The working head of a dredging arm is tilted by a hydraulic cylinder. The cylinder's rod eye sits on a 25 mm pin between two fork plates, and this part carries the pin on each side.

Datum: the eye's middle, along the pin.

- The eye is 30 mm wide and must turn freely.
- The fork plate is of structural steel and lies from 60 to 72 mm.
- The pin's head bears at 75 mm. The pin has an M8 cross thread at 30 mm, for a socket-head screw that stops it from turning. The pin may go in from either side.
- The cylinder pushes with up to 23.6 kN.
- The arm's rounded end, of 35 mm radius, turns past with its centre 62 mm from the pin.
- Under water, in grit. 40 a year.

With the forks 120 mm apart, a bare 25 mm pin would bend with 11.8 kN x 52 mm, about 400 MPa. So the boss reaches in from the fork to 16 mm from the middle, 1 mm beside the eye, and holds the pin there.

Now the boss bends instead. At the fork's face the lever is 44 mm at most, so 519 N m on a tube of 40 over 25 mm gives 98 MPa. A diameter of 40 mm also leaves 7 mm to the arm's rounded end.

It is turned from S355, which welds well, and is 59 mm long, out to 75 mm for the pin's head. A 9 mm cross hole at 30 mm takes the locking screw, on a 16 mm spot face that gives its head a flat seat. Both bosses have this hole, so the pin fits from either side. The bore is finished in line after welding, since welding pulls the forks.

CAD program (CadQuery, mm):

```python
"""Rod boss."""

import cadquery as cq

CLEAR = {3: 3.4, 4: 4.5, 5: 5.5, 6: 6.6, 8: 9, 10: 11, 12: 13.5, 16: 17.5}
LOCK_IN = 14
LOCK_SEAT = (16, 1.5)
ROD_BOSS_TO = 75
EYE_BOSS_D = {35: 56, 30: 48, 25: 40}
TILT_RAM = dict(bore=50, rod=30, stroke=65, closed=288, tube=60, pin=25, eye=50, width=30)


def sleeve(bore, outside, start, end, edge=0.5):
    return (
        cq.Workplane("XY", origin=(0, 0, start))
        .circle(outside / 2)
        .circle(bore / 2)
        .extrude(end - start)
        .faces("|Z")
        .edges()
        .chamfer(edge)
    )


def eye_lock(ram):
    """From the middle of a cylinder's eye to the cross bolt beside it."""
    return ram["width"] / 2 + 1 + LOCK_IN


def locking_boss(pin, start, end, lock):
    """Its hole along x takes the cross bolt. Both bosses of a pair are alike, so that the pin goes in from either side."""
    outside = EYE_BOSS_D[pin]
    seat_d, seat_deep = LOCK_SEAT
    hole = cq.Workplane("YZ", origin=(0, 0, lock)).circle(CLEAR[8] / 2).extrude(outside)
    seat = (
        cq.Workplane("YZ", origin=(outside / 2 - seat_deep, 0, lock))
        .circle(seat_d / 2)
        .extrude(outside / 2)
    )
    return sleeve(pin, outside, start, end, 1).cut(hole).cut(seat)


ram = TILT_RAM
end = ROD_BOSS_TO

result = locking_boss(ram["pin"], ram["width"] / 2 + 1, end, eye_lock(ram))
```
